This is the straight member between a robot arm's shoulder and elbow. Measure from one end.

Two aluminium plugs, Ø79.8 and 24 long, are bonded into it, and their shoulders stand 276 mm apart. Each plug has a 4 mm pin, 4 mm from its shoulder, that reaches out to radius 42.9. Both pins are on the same side and set the two joints in line. A loose cover with an 86.6 mm bore sits at each end, gripped by a rubber ring of 1.5 mm cord, 9 mm from the end. It must slide back along the member for service.

In an emergency stop it sees 280 N m of bending or 110 N m of twist; the payload alone bends it with 35 N m on average. Wires run inside. Indoor halls, spray, 1,000 a year.

A round tube suits bending from any side, carries the twist and hides the wires. I take 6061-T6 tube, 86 mm outside with a 3 mm wall, sawn to 276 mm, machined at the ends and painted. The covers then slide with 0.3 mm of clearance all round, and the plugs have a 0.1 mm bond gap.

Each end has a groove down to Ø84.2, which squeezes the 1.5 mm cord to 1.2. It leaves 2.1 mm of wall, and there 280 N m gives 280,000 / 10,850 = 26 MPa even without help from the plug. A 2 mm wall would keep only 1.1 mm under the groove.

A 4.06 mm slot, open at the end and 6.5 mm deep, slips over each pin. It stops 1.5 mm short of the groove. Under the payload's 35 N m the two ends tilt by about 0.012° to each other.

The model, in CadQuery:

```python
"""Upper tube."""

import cadquery as cq

UPPER_ARM = 420
BOND_PLAY = 0.06
GLAND = 1.2
GROOVE_W = 2
LEAD = 0.4
BAND, TUCK = 9, 3
ARM_PORT = 60
UPPER_D = 86
TUBE_WALL = 3
TUBE_PIN, TUBE_PIN_AT = (4, 8), 4                                        # clocks the upper tube
UPPER_LENGTH = UPPER_ARM - 2 * (ARM_PORT + BAND + TUCK)
COLLAR_BORE = 86.6
COLLAR_RING_AT = 9


def ring_groove(bore, z):
    """The groove for an O-ring that seals in this bore."""
    return (
        cq.Workplane("XY", origin=(0, 0, z - GROOVE_W / 2))
        .circle(bore / 2 + 1)
        .circle(bore / 2 - GLAND)
        .extrude(GROOVE_W)
    )


TUBE_SLOT, TUBE_SLOT_AT = TUBE_PIN[0] + BOND_PLAY, TUBE_PIN_AT + 0.5

tube = (
    cq.Workplane("XY")
    .circle(UPPER_D / 2)
    .circle(UPPER_D / 2 - TUBE_WALL)
    .extrude(UPPER_LENGTH)
    .edges("%CIRCLE")
    .chamfer(LEAD)
)

# a slot at each end takes the pin
slots = (
    cq.Workplane("YZ")
    .pushPoints([(0, 0), (0, UPPER_LENGTH)])
    .slot2D(2 * TUBE_SLOT_AT + TUBE_SLOT, TUBE_SLOT, 90)
    .extrude(UPPER_D)
)

result = (
    tube.cut(slots)
    .cut(ring_groove(COLLAR_BORE, COLLAR_RING_AT))
    .cut(ring_groove(COLLAR_BORE, UPPER_LENGTH - COLLAR_RING_AT))
)
```
